A robot finger bends at its root on two short pins, one on each side, with nothing between them, because a linkage fills the middle 3.2 mm to each side of the finger's mid-plane. Design that pin; 1,600 are needed a year. Measured from the mid-plane, the finger's root has a 4 H6 bore from 3.8 to 6.4 mm, in which the pin must stay fixed. The knuckle's cheek has a dry bush of 5 mm bore from 6.5 to 9 mm, in which it turns through 90°. It goes in from outside, through the bush. On one side, an angle sensor on the cheek's outer face reads a magnet 2 mm across and 1 mm thick, which turns with the pin and must lie flush at 9 mm. At worst the finger's drives all pull the same way at peak, and the two pins share 734 N.

Two diameters do the job: a 4.02 mm seat, 2.7 mm long, and a 4.98 mm head, 2.6 mm long. The step stops on the finger's root and sets the depth, and the head just passes the bush.

Only the fit holds this pin. I grind the seat to 4.02 +0.004/0, which in a 4 H6 bore gives 0.012 to 0.024 mm of interference. A 0.15 mm chamfer leads it in.

Each pin carries 367 N at the bush's middle, 1.35 mm outside the root's face. That is 495 N mm on a 4.02 mm section, or 78 MPa.

Ordinary magnetic steel would short the magnet's field, so the pin is turned from annealed 316. A pocket 2.05 mm across and 1 mm deep in the head takes the magnet.

The part in build123d (millimetres):

```python
"""Knuckle stub. It stands on its inner end: z = 0 lies 3.7 mm from the finger's mid-plane, and +z points outward, to the head."""

from build123d import *

CLOSE = 0.02
END_PLAY = 0.1  # beside each bush's flange in a hinge
BUSH_WALL = 0.5
HINGE_TIGHT = 0.02
MAGNET = (2, 1)  # diameter, thickness; magnetised across, so the pin that carries it is not magnetic
KNUCKLE_HALF = 9
KNUCKLE_FORK = 7
ROOT_TONGUE = KNUCKLE_FORK - BUSH_WALL - END_PLAY
STUB_D = 4
STUB_HEAD = 5
STUB_END = 3.7
CUT = Mode.SUBTRACT
Z = Vector(0, 0, 1)
UP = (Align.CENTER, Align.CENTER, Align.MIN)


def boss(d, start, axis, length, mode=Mode.ADD):
    with Locations(Plane(Vector(start), z_dir=axis)):
        Cylinder(d / 2, length, align=UP, mode=mode)


def countersink(d, start, axis):
    with Locations(Plane(Vector(start), z_dir=axis)):
        Cone(d / 2, 0.3, d / 2 - 0.3, align=UP, mode=CUT)


def hole(d, start, axis, depth, lead_in=0):
    boss(d, start, axis, depth, CUT)
    if lead_in:
        countersink(d + 2 * lead_in, start, axis)


PIN_CHAMFER = 0.15
STUB_STEPS = [(STUB_D + HINGE_TIGHT, ROOT_TONGUE - STUB_END), (STUB_HEAD - CLOSE, KNUCKLE_HALF - STUB_END)]
steps = STUB_STEPS
magnet = True

with BuildPart() as part:
    for (d, top), bottom in zip(steps, [0, *(z for _, z in steps)]):
        boss(d, (0, 0, bottom), Z, top - bottom)
    chamfer(part.edges().sort_by(Axis.Z)[0], PIN_CHAMFER)
    if magnet:
        hole(MAGNET[0] + 0.05, (0, 0, steps[-1][1]), -Z, MAGNET[1])

result = part.part
```
